This shaft takes the handwheel's turning to the wheel of a dividing head: 90 teeth, module 1.25, 20° pressure angle, one tooth per turn, axes 65.25 mm apart. Stations run along the shaft from the point nearest the wheel's axis. A sleeve with a 16 mm bore supports it from 26 to 146 mm only, oiled at 80 mm, and must hold it endwise both ways with the help of a 2 mm bronze washer and an M15 × 1 nut, 8 mm long. The handwheel, 12 mm bore and 4 × 4 × 20 mm key, sits from 159 to 197 mm behind a 1 mm shim and is held by a washer and an M10 nut. Thrust is 710 N either way; the hand adds up to 100 N at the wheel. The toothed end turns in a 30 mm bore whose axis lies 3.5 mm from the shaft's. 600 a year.

With 112.5 mm of pitch circle on the wheel, the centre distance leaves 18 mm for the worm. A single start of 3.93 mm lead makes a 4° lead angle, which the wheel cannot drive back when friction is 0.1 or more.

I turn the shaft from 42CrMo4, mill the keyway, nitride it and grind the journals; the worm's flanks are turned and run in. The worm is 20.5 mm across, and its shoulder at 26 mm bears on the sleeve's end. The nut and washer hold the other way and set the end play.

The journals are 15.96 mm. Between 56 and 116 mm the shaft is relieved to 15 mm, which stores oil and leaves two bearings of about 28 and 30 mm. The worm is overhung; at the undercut behind its shoulder the tooth loads bend the shaft at about 43 MPa. Grooves let the worm cutter and both threads run out.

The part in CadQuery (millimetres):

```python
"""Worm shaft."""

from math import pi, radians, tan
import cadquery as cq

PLAY = 0.04
MODULE = 1.25
WORM_PD = 18
PRESSURE = 20
BACKLASH = 0.08
LEAD = pi * MODULE
WORM_D, WORM_ROOT, WORM_L, WORM_RELIEF = WORM_PD + 2 * MODULE, WORM_PD - 2.5 * MODULE, 30, 5
WORM_GAP = LEAD / 2 + BACKLASH - 2.5 * MODULE * tan(radians(PRESSURE))  # width at the root
NOSE_AT = 26
STEM_END = 146
OIL_ROOM, UNDERCUT_W, UNDERCUT_DEEP = (56, 116), 2, 0.5  # the shaft is relieved between its journals; the worm's shoulder is undercut
SHAFT_D = 16
SHAFT_M = 15
SHAFT_PITCH = 1
SEAT_D = 12
SEAT_AT = 158
END_M = 10
SHAFT_END = 212
KEY_W = 4
KEY_L = 20
KEY_AT = 178
KEY_IN = 2.5
DISH_AT = 197
PITCH = {4: 0.7, 5: 0.8, 6: 1, 8: 1.25, 10: 1.5}  # ISO 261


def section(*corners):
    """The half section of a turned piece, from corners (diameter, z)."""
    return cq.Workplane("XZ").polyline([(d / 2, z) for d, z in corners]).close()


def groove(d, z, width):
    return cq.Workplane("XY", origin=(0, 0, z)).circle(d / 2 + 10).circle(d / 2).extrude(width)


def relief(m, pitch):
    """Diameter and width of the groove in which a thread runs out."""
    return m - 1.6 * pitch, 2 * pitch


def worm_section():
    journal, seat, end = SHAFT_D - PLAY, SEAT_D - 0.02, DISH_AT - 1
    return section(
        (0, -WORM_L / 2), (WORM_D - 2, -WORM_L / 2), (WORM_D, -WORM_L / 2 + 1), (WORM_D, NOSE_AT),
        (journal, NOSE_AT), (journal, STEM_END + 1),
        (SHAFT_M, STEM_END + 1), (SHAFT_M, SEAT_AT - 0.5), (SHAFT_M - 1, SEAT_AT),
        (seat, SEAT_AT), (seat, end - 0.5), (seat - 1, end),
        (END_M, end), (END_M, SHAFT_END - 1), (END_M - 2, SHAFT_END), (0, SHAFT_END),
    )


def thread_gap(height):
    """The gap between the worm's threads, swept up to a height."""
    depth = (WORM_D - WORM_ROOT) / 2 + 0.1
    wide = WORM_GAP / 2 + depth * tan(radians(PRESSURE))
    gap = section((WORM_ROOT, -WORM_GAP / 2), (WORM_ROOT + 2 * depth, -wide), (WORM_ROOT + 2 * depth, wide), (WORM_ROOT, WORM_GAP / 2))
    helix = cq.Wire.makeHelix(LEAD, height, WORM_PD / 2)
    return gap.sweep(helix, isFrenet=True).rotate((0, 0, 0), (0, 0, 1), 90)


shaft = worm_section().revolve(360, (0, 0, 0), (0, 1, 0))
shaft = shaft.cut(groove(WORM_ROOT - 0.4, WORM_L / 2, WORM_RELIEF))
for z, width in ((NOSE_AT, UNDERCUT_W), (OIL_ROOM[0], OIL_ROOM[1] - OIL_ROOM[0])):
    shaft = shaft.cut(groove(SHAFT_D - 2 * UNDERCUT_DEEP, z, width))

turn = thread_gap(LEAD)
for k in range(-5, 4):
    shaft = shaft.cut(turn.translate((0, 0, k * LEAD)))
shaft = shaft.cut(thread_gap(LEAD / 2).translate((0, 0, 4 * LEAD)))

for m, pitch, z in ((SHAFT_M, SHAFT_PITCH, STEM_END + 1), (END_M, PITCH[END_M], DISH_AT - 1)):
    d, width = relief(m, pitch)
    shaft = shaft.cut(groove(d, z, width))

key = cq.Workplane("YZ", origin=(SEAT_D / 2 - KEY_IN, 0, KEY_AT)).slot2D(KEY_L, KEY_W, 90).extrude(KEY_W)
result = shaft.cut(key)
```
